A sweeping roller is a tufted tube that has to be driven from one end and slid off the drive when it wears out. Design the piece that enters the tube and carries its pulley.

From the tube's end face, measured outward:

- Inside the tube: a 50 bore, with a slot across the end 8.4 wide, 76 long and 16 deep.
- A wall from 10 to 15 is open 300 wide around the piece. A cover from 15 to 18 has a slot 34 wide, through which the piece passes as the roller swings.
- Two 6204 bearings (20 bore) and their spacer fill 29 to 65. The inner ring's shoulder is 28.6 across.
- The pulley fills 65 to 93, with a 20 bore and a 6 mm keyway.

Peak torque is 12 Nm at 600 rpm. The belt pulls with 500 N at 83, 25 beyond the centre of the outer bearing. There is wet grit at the tube's end. 100 a year.

The plug must drive the tube yet let it slide off. It enters the bore by 30 with a diameter of 49.8, and an 8 mm cross hole 10 from the tube's end holds a spring pin. The pin's ends sit in the tube's slot and take the torque, so no screw holds the roller. A 56 flange, 5 thick, covers the end of the bore. The slot runs out past it on both sides and still lets wet grit in, so the plug must be greased at each change of roller, or the tube may stick.

Next comes a 28 neck. It clears the cover's slot by 3 on each side and forms the shoulder for the first bearing, just under the ring's 28.6. The 20 mm journal then carries bearings and pulley. The belt bends it with 500 × 25 = 12.5 Nm, about 16 MPa.

The journal ends 0.5 inside the pulley, so an M8 screw and washer clamp pulley and rings together. A 20 long keyway, 6 wide and 3.5 deep, takes the torque.

I turn it from C45, mill the keyway and zinc plate it, but not on the journal. The rings turn under a pull that stands still, so the journal is finished to k5 (0.002 to 0.011 over 20), and zinc would add 0.01 to 0.02. It is oiled instead.

CAD program (CadQuery, mm):

```python
"""Drive plug. z = 0 is its inner end and z points outward; the tube's end face lies at z = 30."""

import cadquery as cq

PLUG_L, PLUG_FLANGE, LUG_PIN, PULLEY_KEY = 30, 56, 20, 108
ROLLER_PLUG = ((0, 0), (23, 0), (24.9, 2), (24.9, PLUG_L), (PLUG_FLANGE / 2, PLUG_L), (PLUG_FLANGE / 2, 35), (14, 35), (14, 59), (10, 59))
DRIVE_PLUG = (*ROLLER_PLUG, (10, 121.8), (9.3, 122.5), (0, 122.5))


def turned(profile):
    return cq.Workplane("XZ").polyline(profile).close().revolve(360, (0, 0, 0), (0, 1, 0))


def drilled(d, depth, pitch):
    """A blind tapped hole that runs down from z = 0: thread, run-out and the drill's point."""
    r, end = (d - pitch) / 2, depth + 3 * pitch
    return turned(((0, 0), (d / 2, 0), (d / 2, -depth), (r, -depth), (r, -end), (0, -end - 0.6 * r)))


def tapped_shaft(profile, d, pitch):
    return turned(profile).cut(drilled(d, 12 + d, pitch).translate((0, 0, profile[-1][1])))


pin_hole = cq.Workplane("YZ", origin=(0, 0, LUG_PIN)).circle(8 / 2).extrude(PLUG_FLANGE / 2, both=True)
keyway = cq.Workplane("YZ", origin=(6.5, 0, PULLEY_KEY)).slot2D(20, 6, 90).extrude(5)  # DIN 6885 key 6 x 6

plug = tapped_shaft(DRIVE_PLUG, 8, 1.25).cut(pin_hole).cut(keyway)

result = plug
```
